Inside a kiosk, one fan and two loudspeakers must sit close behind the rear door, over a circuit board that the fan cools. This part carries them.

Datum: on the board tray's face, below the fan's centre; x across, y up, z toward the door.

- The tray offers M4 threads at (±145, ±22, 0).
- Fan: 60 × 60 × 15 mm, holes on 50 × 50 mm, bore 57 mm, at x = 0, blowing toward the door.
- Loudspeakers: frames 52 mm square, cut-out 48 mm, holes for M3 on 42 × 42 mm, 32 mm deep, at x = ±100. They are fitted from the door's side.
- The board is 146 × 100 mm. Its cooling fins reach z = 21.6 and need about 10 mm of free air before the fan.
- The door's foam comes to z = 50.5. It has windows, 6 mm deep, for what stands above the face: 90 × 62 mm at the fan and 56 × 56 mm at each loudspeaker. The gap to it should be as small as is safe.
- Load: 0.25 kg and the loudspeakers' vibration.
- It must come off with one tool, to free the board.
- Dry indoor air, out of sight; 1,000 a year.

What sets the shape is a flat face at one height over a board that must stay free. A hat section does this in one piece with four bends. I make it from 1.52 mm galvanised sheet, laser-cut and bent; out of sight, it needs no paint.

The face stands at z = 50, 0.5 mm from the foam. The fan hangs under it and ends at z = 33.5, which leaves 12 mm above the fins. The legs stand 268 mm apart, well outside the board and just outside the loudspeakers' frames. The strip is 74 mm long, 7 mm more than the fan on either side.

The loudspeakers screw into M3 clinch nuts, so nobody has to hold a nut behind them. The fan has plain 4.5 mm holes for through screws. The feet have slots of 6.5 × 4.5 mm along x, which take up about 1 mm of bending error each way. Four M4 screws free the whole unit.

CAD program (CadQuery, mm):

```python
"""Speaker bridge. The face that carries fan and loudspeakers lies at z = 0 here, which is z = 50 from the tray; x and y are the brief's."""

import cadquery as cq

SHEET = 1.52  # thickness of the galvanised sheet
HALF = SHEET / 2
BEND_R = 1.6  # inside radius of small bends
CLEAR = {2.5: 2.7, 3: 3.4, 4: 4.5, 5: 5.5, 6: 6.6, 8: 9}  # clearance holes
CLINCH_NUT = {3: (4.2, 6.3, 1.5), 4: (5.4, 7.9, 2)}  # hole, body diameter, body height
ADJUSTING_SLOT = (6.5, 4.5)  # for M4 in the feet of bent pieces
BRIDGE_WEB, BRIDGE_W, BRIDGE_L, BRIDGE_RISE, BRIDGE_SCREWS = 268, 306, 74, 50, (290, 44)
SPEAKER_X, SPEAKER_CUT, SPEAKER_PITCH = 100, 48, 42
FAN_BORE = 57
FAN_PITCH = 50


def four(pitches, centre=(0, 0)):
    """The corners of a rectangular hole pattern."""
    return [(centre[0] + i * pitches[0] / 2, centre[1] + j * pitches[1] / 2) for i in (-1, 1) for j in (-1, 1)]


def pair(x, y=0):
    return [(-x, y), (x, y)]


def hat(web, width, rise, length):
    """A bent hat: its top lies at 0, its feet stand at -rise."""
    outer, inner, end = web / 2, web / 2 - SHEET, width / 2
    inside_bends = cq.selectors.BoxSelector((-outer - 1, -1, HALF - rise), (outer + 1, 1, -HALF))
    return (
        cq.Workplane("XZ")
        .polyline([
            (-end, -rise), (-inner, -rise), (-inner, -SHEET), (inner, -SHEET), (inner, -rise), (end, -rise),
            (end, SHEET - rise), (outer, SHEET - rise), (outer, 0), (-outer, 0), (-outer, SHEET - rise), (-end, SHEET - rise),
        ])
        .close()
        .extrude(length / 2, both=True)
        .edges("|Y").edges(inside_bends).fillet(BEND_R)
        .edges("(|Y and (<Z or >Z)) exc (<X or >X)").fillet(BEND_R + SHEET)
    )


SPEAKER_SCREWS = [p for centre in pair(SPEAKER_X) for p in four((SPEAKER_PITCH, SPEAKER_PITCH), centre)]

bridge = (
    hat(BRIDGE_WEB, BRIDGE_W, BRIDGE_RISE, BRIDGE_L)
    .copyWorkplane(cq.Workplane("XY"))
    .pushPoints([(0, 0)]).hole(FAN_BORE)
    .pushPoints(pair(SPEAKER_X)).hole(SPEAKER_CUT)
    .pushPoints(SPEAKER_SCREWS).hole(CLINCH_NUT[3][0])
    .pushPoints(four((FAN_PITCH, FAN_PITCH))).hole(CLEAR[4])
    .pushPoints(four(BRIDGE_SCREWS)).slot2D(*ADJUSTING_SLOT).cutBlind(-BRIDGE_RISE)
)

result = bridge
```
